This plate tops a robot pedestal's welded frame and carries the swivel drive. Datum is the swivel axis, with x sideways and y rearward, in mm.

- Four posts, 100 square, stand below at (±289, −228) and (±289, 160).
- The drive's flange, 340 square, sits on top, parallel to the pedestal's foot. Its M12 screws are at x ±148 with y ±50 and ±148, at (±55, −148) and at (±98, 148).
- Under the flange hang a gear case, Ø200 with a nose 136 wide out to y 160, and two Ø24 screw heads at (±13, −137).
- A sheet lid lies on the plate outside the flange. Its Ø37 plug reaches 5 down at (145, 208).
- The surrounding skin is 686 wide inside and starts at y −278. The rear panel starts at y 295.

A hard stop tips the flange with at most 8,000 N m. Indoor use, 150 a year.

The flange must sit parallel to the foot, and welding four posts will pull any plate out of flat. So I laser-cut the deck from 25 mm S235 and mill its seat after the frame is welded. The seat is 346 mm square and 1 mm deep; four 6.8 mm holes hold the plate for milling.

That leaves 24 mm of thread for the twelve M12, two diameters. If only the four screws on one side resist the hard stop, each takes 8,000/(0.296 × 4) = 6.8 kN.

The plate is 686 × 570 mm, filling the skin's width and stopping 3 mm short of the rear panel. One opening follows the gear case with 3 mm all round. A 58 × 28 mm window clears the two screw heads, and a 46 mm hole clears the lid's plug.

CAD program (CadQuery, mm):

```python
"""Deck plate. The origin lies 25 behind the swivel axis (PEDESTAL_Y), in the plate's underside; y runs rearward and z up."""

import math
import cadquery as cq

PEDESTAL_W = 690
PEDESTAL_D = 610
PEDESTAL_Y = 25
SKIN_T = 2
FRAME_X, FRAME_FRONT, FRAME_BACK = PEDESTAL_W / 2 - SKIN_T, SKIN_T - PEDESTAL_D / 2, 267
DECK_T = 25
SEAT_CUT = 1  # what is milled off the welded deck under the drive's flange
POST_WALL = 6
LID_PLUG = (145, 183)
PLUG_D = 36
FLANGE = 340
FLANGE_BOLTS = [(x, y) for x in (-148, 148) for y in (-148, -50, 50, 148)] + [(-55, -148), (55, -148), (-98, 148), (98, 148)]
CASE_R = 100
CASE_NOSE = (136, 160)
STOP_Y = -124
STOP_T = 26


def corners(width, height, x=0, y=0):
    return [(x + a * width / 2, y + b * height / 2) for a in (-1, 1) for b in (-1, 1)]


def belt(workplane, *wheels, inset=0):
    """A closed wire that runs like a belt round circles (x, y, radius), anticlockwise; a negative radius is a hollow."""
    wheels = [(x, y, r - inset) for x, y, r in wheels]
    spans = []
    for (ax, ay, ra), (bx, by, rb) in zip(wheels, wheels[1:] + wheels[:1]):
        way = math.atan2(by - ay, bx - ax) + math.asin((ra - rb) / math.hypot(bx - ax, by - ay))
        out_x, out_y = math.sin(way), -math.cos(way)
        spans.append(((ax + out_x * ra, ay + out_y * ra), (bx + out_x * rb, by + out_y * rb)))
    wire = workplane.moveTo(*spans[0][0])
    for (_, end), (following, _) in zip(spans, spans[1:] + spans[:1]):
        wire = wire.lineTo(*end).tangentArcPoint(following, relative=False)
    return wire.close()


def window(x, y, width, height, radius):
    return cq.Sketch().push([(x, y)]).rect(width, height).reset().vertices().fillet(radius).reset()


def frame_outline():
    return window(0, (FRAME_FRONT + FRAME_BACK) / 2, 2 * FRAME_X, FRAME_BACK - FRAME_FRONT, 2 * POST_WALL)


def case_outline(workplane, grow=0):
    """The gear case seen from above, about the swivel axis."""
    half, end = CASE_NOSE[0] / 2, CASE_NOSE[1]
    return belt(workplane, (0, 0, CASE_R), (half + 20, 92, -20), (half - 12, end - 12, 12), (12 - half, end - 12, 12), (-half - 20, 92, -20), inset=-grow)


def deck_seat():
    return window(0, -PEDESTAL_Y, FLANGE + 6, FLANGE + 6, 5)


case_opening = case_outline(cq.Workplane("XY", origin=(0, -PEDESTAL_Y, 0)), 3).extrude(DECK_T)
stop_opening = cq.Workplane("XY").placeSketch(window(0, STOP_Y - STOP_T / 2 - PEDESTAL_Y, 58, 28, 12)).extrude(DECK_T)
seat = cq.Workplane("XY", origin=(0, 0, DECK_T)).placeSketch(deck_seat()).extrude(-SEAT_CUT)

# Threads are drawn at the major diameter.
flange_holes = cq.Workplane("XY").pushPoints([(x, y - PEDESTAL_Y) for x, y in FLANGE_BOLTS]).circle(12 / 2).extrude(DECK_T)
plug_hole = cq.Workplane("XY").center(*LID_PLUG).circle((PLUG_D + 10) / 2).extrude(DECK_T)
# these four hold it for milling
milling_holes = cq.Workplane("XY").pushPoints(corners(420, 280, 0, -PEDESTAL_Y)).circle(6.8 / 2).extrude(DECK_T)

deck = (
    cq.Workplane("XY")
    .placeSketch(frame_outline())
    .extrude(DECK_T)
    .cut(case_opening)
    .cut(stop_opening)
    .cut(seat)
    .cut(flange_holes)
    .cut(plug_hole)
    .cut(milling_holes)
)

result = deck
```
